The top of our sideboard sags too far over its drawers, and we need a stiffener for each bay: 1,000 a year. The top is solid mahogany, 15 mm thick and 400 mm deep, with its grain along the bay. It rests on uprights whose faces are 827.5 mm apart.

Work from the top's underside and front edge. The shut drawer front reaches 22 mm back, and its upper edge is 2 mm below the top. The drawer box behind it passes 28 mm below the top. The case's back starts at 385 mm.

Somebody may put 50 kg in the middle of the bay. The top must then stay off the drawer front, and the stiffener off the box. Take 10,000 N/mm² for the timber's stiffness.

Alone, the top sags 500 x 827.5³ / (48 x 10,000 x 112,500) = 5.2 mm, which would rest it on the drawer front. A rib underneath makes a T section. I choose mahogany, 60 mm wide and 25 mm high, which leaves 3 mm over the drawer box. Counting only the front half of the top as flange, I is 534,000 mm⁴ and the sag falls to 1.1 mm.

The grain runs along the rail, as in the top, so the two can be glued over their whole length without pulling on each other. At 826.5 mm long it drops between the uprights with 0.5 mm to spare at each end.

It is planed bar, sawn to length and drilled in a jig. Three countersunk holes, in the middle and 370 mm to each side, take 4 x 35 mm screws. These clamp the glue joint and enter the top by 10.5 mm, short of its upper face.

The model, in CadQuery:

```python
"""Top rail, drawn upside down: z = 0 is the face glued to the top's underside,
and y = 0, the rail's middle, lies 54 mm behind the top's front edge."""

import cadquery as cq

WIDTH = 1700
BOARD = 15
RAIL_W = 60
GLUE_ROOM = 0.5
BAY = (WIDTH - 3 * BOARD) / 2
TOP_RAIL_H = 25
TOP_RAIL_SCREW_XS = (-370, 0, 370)
SCREW_D = 4
CLEAR_D = 4.5
SUNK = 0.5
SINK_D = 2 * (SCREW_D + SUNK)


result = (
    cq.Workplane("XY")
    .box(BAY - 2 * GLUE_ROOM, RAIL_W, TOP_RAIL_H, centered=(True, True, False))
    .faces(">Z")
    .workplane(origin=(0, 0, TOP_RAIL_H))
    .pushPoints([(x, 0) for x in TOP_RAIL_SCREW_XS])
    .cskHole(CLEAR_D, SINK_D, 90)
)
```
